When a gantry's vertical beam overruns, a block near each of its ends must land on a rubber damper and stop it.

Datum: the beam's flat back face, on its centre line.
- The beam is aluminium, with a 13 mm wall here. Two rails run along this face, leaving 67 mm between them.
- The damper's axis is parallel to the beam, 52.5 mm out from the face. Its nose is 40 mm across.
- The block may take up the last 55 mm of the beam's length.

The worst stop brings 210 J. Taking the damper as a plain spring that gives 20 mm, this is a peak of 21 kN along the beam. The block must not creep after repeated hits, and must come off for service. 120 a year.

A plain block is enough: S235 bright bar, sawn to 50 × 60 × 75 mm. Its 60 mm width leaves 3.5 mm to each rail. Its 75 mm depth covers the damper's nose, which ends 72.5 mm from the beam.

The blow acts 52.5 mm out, so it tips the block as well as pushing it: 21 kN × 52.5 mm = 1.1 kN m. Four M8 screws hold it, in two rows 30 mm apart along the beam. The outer row lies 40 mm from the tipping edge and sees about 13 kN a screw, which a grade 8.8 M8 bears.

Screw friction alone would let the block creep: tightened to 25 N m, the four screws clamp with about 64 kN, which at a friction of 0.15 holds 10 kN of the 21 kN. A 10 mm dowel in the beam enters a close hole in the middle of the block and takes the other 11 kN. That is 140 MPa in shear and 85 MPa on the beam's 13 mm wall, which an unhardened dowel and the aluminium bear. Alone, the dowel would see 267 MPa and yield, so the screws must be tightened to that torque.

The screw heads sit 27 mm deep in counterbores, which keeps the screws to a stock length of 60 mm. The part is drilled in a jig, tumbled and blackened.

CAD program (FreeCAD, mm):

```python
"""Catch."""

import FreeCAD as App
import Part
from FreeCAD import Vector

PZ = Vector(0, 0, 1)
NZ = Vector(0, 0, -1)
CLEAR = {4: 4.5, 5: 5.5, 6: 6.6, 8: 9, 10: 11, 12: 13.5, 16: 17.5, 20: 22}  # ISO 273, medium
COUNTERBORE = {5: 10, 6: 11, 8: 14, 10: 18, 12: 20}
LEAD_IN = 0.5
PIN_PLAY = 0.03


def clear(points, out, screw, depth, sunk=0):
    holes = []
    for point in points:
        holes.append(Part.makeCylinder(CLEAR[screw] / 2, depth, point, out * -1))
        if sunk:
            holes.append(Part.makeCylinder(COUNTERBORE[screw] / 2, sunk, point, out * -1))
    return holes


def reamed(points, out, d, depth):
    holes = []
    for point in points:
        holes.append(Part.makeCylinder(d / 2, depth, point, out * -1))
        holes.append(Part.makeCone(d / 2 + LEAD_IN, d / 2, LEAD_IN, point, out * -1))
    return holes


def grid(xs, ys, zs):
    return [Vector(x, y, z) for x in xs for y in ys for z in zs]


def both(half, middle=0):
    return [middle - half, middle + half]


STOP_PIN = 10
CATCH_L = 75
CATCH_W = 60
CATCH_H = 50
CATCH_HOLES = clear(grid(both(15), both(16), [CATCH_L]), PZ, 8, CATCH_L, sunk=27)
CATCH_PIN = reamed([Vector(0, 0, 0)], NZ, STOP_PIN + PIN_PLAY, 18)

catch = Part.makeBox(CATCH_H, CATCH_W, CATCH_L, Vector(-CATCH_H / 2, -CATCH_W / 2, 0))
catch = catch.cut(CATCH_HOLES + CATCH_PIN).removeSplitter()

result = catch
Part.show(result)
```
